Each leg of a three-legged outdoor exhibit hangs from two hinge brackets, and this piece joins them to the frame above. Take the frame's underside and the exhibit's vertical axis as datum. A 50 mm wide rail crosses from 1,488 to 1,538 mm out, and two beams 50 mm wide run inward from it at ±205 mm. The brackets have bases of 90 × 36 mm, centred at ±205 mm and 1,560 mm out, each with two M8 screws 68 mm apart crosswise; their pins lie 30 mm below the bases' upper faces. Each bracket can pull with 4.1 kN downward and 3.4 kN outward. A belly sheet leaves room 764 mm wide, starting 1,436 mm out. Three are needed a year.

The brackets lie wholly outside the rail, so the pad has to reach past it and carry them as a short cantilever. One plate for both hinges also keeps their spacing true.

It is laser cut from 10 mm 6061-T6, 760 × 140 mm, and welded under rail and beams. It runs from 1,440 to 1,580 mm out, which covers the rail's full width and leaves 2 mm beyond the brackets.

The downward pull acts 22 mm outside the rail: 4,100 × 22 = 90 N m. Over a strip as wide as a bracket, 90 mm, that gives 60 MPa, against 110 beside the weld. The outward pull acts 35 mm below the plate's middle and bends it the other way, with 3,400 × 35 = 119 N m. Together the two leave 29 N m. The outward pull alone is the worst case: 79 MPa from bending and 4 from tension make 83, still under 110.

Ten millimetres also gives the M8 threads 1.25 diameters, so no nuts are needed above. The four holes are tapped after welding. Corners have a radius of 8 mm.

The part in build123d (millimetres):

```python
"""Hinge pad. The exhibit's axis is x = y = 0 and outward is -y; the pad's underside lies in z = 0, and the frame's underside in z = 10."""

from build123d import *

PAD = 10
BEAM_X = 205
NOTCH_X = 380
BELLY_END = 1436
HINGE_Y = 1560
CLEVIS_SCREW = 34
BOTH = (-1, 1)


def pierce(points, d):
    """Round holes in the sketch under construction."""
    with Locations(*points):
        Circle(d / 2, mode=Mode.SUBTRACT)


def outline(points, radius=0):
    """A face through the points, with rounded corners."""
    with BuildSketch() as sketch:
        Polygon(*points, align=None)
        if radius:
            fillet(sketch.vertices(), radius)
    face = sketch.sketch.face()
    return face if face.normal_at().Z > 0 else -face


def span(x0, x1, y0, y1):
    return [(x0, y0), (x1, y0), (x1, y1), (x0, y1)]


def mirrored(xs):
    return [side * x for x in xs for side in BOTH]


def clevis_screws(xs, y=0):
    return [(x + side * CLEVIS_SCREW, y) for x in xs for side in BOTH]


points = span(-NOTCH_X, NOTCH_X, -HINGE_Y - 20, -BELLY_END - 4)
thickness = PAD
holes = [(clevis_screws(mirrored([BEAM_X]), -HINGE_Y), 8)]
radius = 8

with BuildPart() as part:
    with BuildSketch():
        add(outline(points, radius))
        for centres, d in holes:
            pierce(centres, d)
    extrude(amount=thickness)

result = part.part
```
